To make a pool cleaner look like something that swims, its hull carries a wing low on the right side. Hands, steps and other gear will knock it, and it must give way without breaking or hurting anyone. Measure u up the hull's axis, which leans 45° and starts 17 mm above the floor; w is square to it, upward.

The wing sits under a curved ledge of the hull. Three slots there, 14.4 mm wide and 2.8 mm high through a 2.5 mm wall, are centred at u = 18, 66 and 112. They lie 46.4, 41.7 and 34.3 mm out from the mid-plane, at w = 19.5, -1.1 and -24.5. A soft disc, 425 mm across, turns beneath and reaches 25 mm above the floor. Assembly is from the side, by hand. Chlorine, full sun, 30,000 a year.

Knocks decide the material: TPU bends and comes back where a hard wing would snap. It must be a polyether grade, stabilised against sunlight, since polyester TPU breaks down with long soaking in the pool. The fin is one sheet, 2.5 mm thick along w and so about 2.2 mm square to its slope, moulded in a plain two-plate tool.

Its root follows the hull's ledge with 0.45 mm of room above. From there it sweeps out to 86 mm from the mid-plane and runs about 160 mm along the hull. The sheet twists: it rises outward most about a third of the way up its length. That gives the look of a wing, and the whole sheet stays clear of the turning disc.

Three tongues, 14 mm wide and 8 mm long, pass through the slots. Behind the wall each has barbs that make it 15.8 mm wide, so they catch by 0.7 mm at each side of a 14.4 mm slot. The tongue narrows toward its end to find the slot, and the soft barbs squeeze through by hand.

The part in FreeCAD (millimetres):

```python
"""Right fin."""

import math

import FreeCAD as App
import Part
from FreeCAD import Vector

WALL = 2.5
LEDGE = [(-28, 50.5, 36.5, 0, 21), (-8, 51, 30, 0, 21), (24, 49.5, 19, 0, 21), (51, 47, 7.5, 0, 21), (64, 45.5, 1.5, 0, 21), (85, 42.5, -8.5, 5, 20), (105, 39, -19, 8, 17),
         (132, 34.5, -34, 8, 13), (152, 30.5, -45.5, 6, 10), (158, 27.5, -48.5, 4, 9), (163, 20, -51.5, 2, 9)]
LEDGE_LIP = 3.5
FIN = [(155, 29.5), (141, 40.5), (120, 49), (96, 57), (82, 66), (64, 79), (40, 86), (21, 82), (5, 74), (-2, 67), (-5, 59), (-5, 50)]
FIN_LIFT = [(-15, 0.03), (5, 0.08), (50, 0.25), (95, 0.16), (162, 0.05)]
FIN_GAP, FIN_T = 0.45, 2.5
TONGUES, TONGUE_W, TONGUE_L, BARB = [18, 66, 112], 14, 8, 0.7  # barbed, through slots under the ledge


def curve(rows):
    """The sizes at any station, on smooth curves that pass through the rows and never overshoot them."""
    steps = [b[0] - a[0] for a, b in zip(rows, rows[1:])]
    rates = [[(q - p) / h for p, q in zip(a[1:], b[1:])] for a, b, h in zip(rows, rows[1:], steps)]
    slopes = [rates[0], *([2 * p * q / (p + q) if p * q > 0 else 0 for p, q in zip(a, b)] for a, b in zip(rates, rates[1:])), rates[-1]]

    def at(u):
        k = min(max(sum(r[0] <= u for r in rows) - 1, 0), len(steps) - 1)
        t, h = (u - rows[k][0]) / steps[k], steps[k]
        return [(1 + 2 * t) * (1 - t) ** 2 * a + t * (1 - t) ** 2 * h * p + t * t * (3 - 2 * t) * b + t * t * (t - 1) * h * q
                for a, b, p, q in zip(rows[k][1:], rows[k + 1][1:], slopes[k], slopes[k + 1])]

    return at


ledge_at = curve(LEDGE)


def through(section, rows, step):
    """A smooth solid lofted through section(u), at even steps from the first row to the last."""
    first, last, sizes = rows[0][0], rows[-1][0], curve(rows)
    fine = [first + (last - first) * k / 400 for k in range(401)]
    run = [0]
    for a, b in zip(fine, fine[1:]):
        run.append(run[-1] + math.hypot(b - a, 0.4 * max(abs(q - p) for p, q in zip(sizes(a), sizes(b)))))
    least, place = round(run[-1] / step), curve(list(zip(run, fine)))
    for count in range(least, least + 12):
        sections = [section(place(run[-1] * k / count)[0]) for k in range(count + 1)]
        solid = Part.makeLoft(sections, True, False, False, 8)
        if all(e.Curve.Degree <= 3 for e in solid.Edges if isinstance(e.Curve, Part.BSplineCurve)):  # a higher degree ripples at the ends
            break
    return solid


def spline(points):
    """The spline that these points control."""
    degree = min(len(points) - 1, 3)
    spans = len(points) - degree
    bspline = Part.BSplineCurve()
    bspline.buildFromPolesMultsKnots(points, [degree + 1] + [1] * (spans - 1) + [degree + 1], list(range(spans + 1)), False, degree)
    return bspline.toShape()


def outline(u, *runs):
    """A closed section at u. Each run is the control points of a spline, in (y, w); straight lines join the runs."""
    edges = []
    for run, following in zip(runs, runs[1:] + runs[:1]):
        edges.append(spline([Vector(u, y, w) for y, w in run]))
        edges.append(Part.makeLine(Vector(u, *run[-1]), Vector(u, *following[0])))
    return Part.Wire(edges)


def both_sides(run, y=0):
    """A run and its mirror image about y, as one."""
    return [(y + a, w) for a, w in run] + [(y - a, w) for a, w in run[::-1] if a]


def fin_sheet(top, bottom):
    """The twisted sheet that a fin is cut from, between two heights under the ledge."""

    def section(u):
        y, w = ledge_at(u)[:2]
        lift = curve(FIN_LIFT)(u)[0]
        y = max(y, FIN[0][1])
        line = [(10, w), (y - 6, w), (y - 2, w), (y + 2, w), (y + 6, w + 4 * lift), (120, w + (118 - y) * lift)]
        return outline(u, [(a, b + top) for a, b in line], [(a, b + bottom) for a, b in line[::-1]])

    return through(section, FIN_LIFT, 12)


def fin_seat(u):
    return ledge_at(u)[0] - LEDGE_LIP


def fin_plan():
    z, height = -70, Vector(0, 0, 130)
    rim = [Vector(x, y, z) for x, y in FIN]
    root = [Vector(u, fin_seat(u) + 0.15, z) for u in range(FIN[-1][0], FIN[0][0] + 1, 10)]
    rim_curve, root_curve = Part.BSplineCurve(), Part.BSplineCurve()
    rim_curve.interpolate(rim)
    root_curve.interpolate(root)
    wire = Part.Wire([
        rim_curve.toShape(),
        Part.makeLine(rim[-1], root[0]),
        root_curve.toShape(),
        Part.makeLine(root[-1], rim[0]),
    ])
    blade = Part.Face(wire).extrude(height)

    tongues = []
    for u in TONGUES:
        side = [(TONGUE_W / 2, 2), (TONGUE_W / 2, -WALL - 0.2), (TONGUE_W / 2 + 0.2 + BARB, -WALL - 0.3), (TONGUE_W / 2 - 1, -TONGUE_L)]
        points = [Vector(a, fin_seat(a) + y, z) for a, y in both_sides(side, u)][::-1]
        tongues.append(Part.Face(Part.makePolygon(points + points[:1])).extrude(height))
    return blade.multiFuse(tongues).removeSplitter()


def make_left_fin():
    return fin_plan().common(fin_sheet(-FIN_GAP, -FIN_GAP - FIN_T))


result = make_left_fin().mirror(Vector(0, 0, 0), Vector(0, 1, 0))
Part.show(result)
```
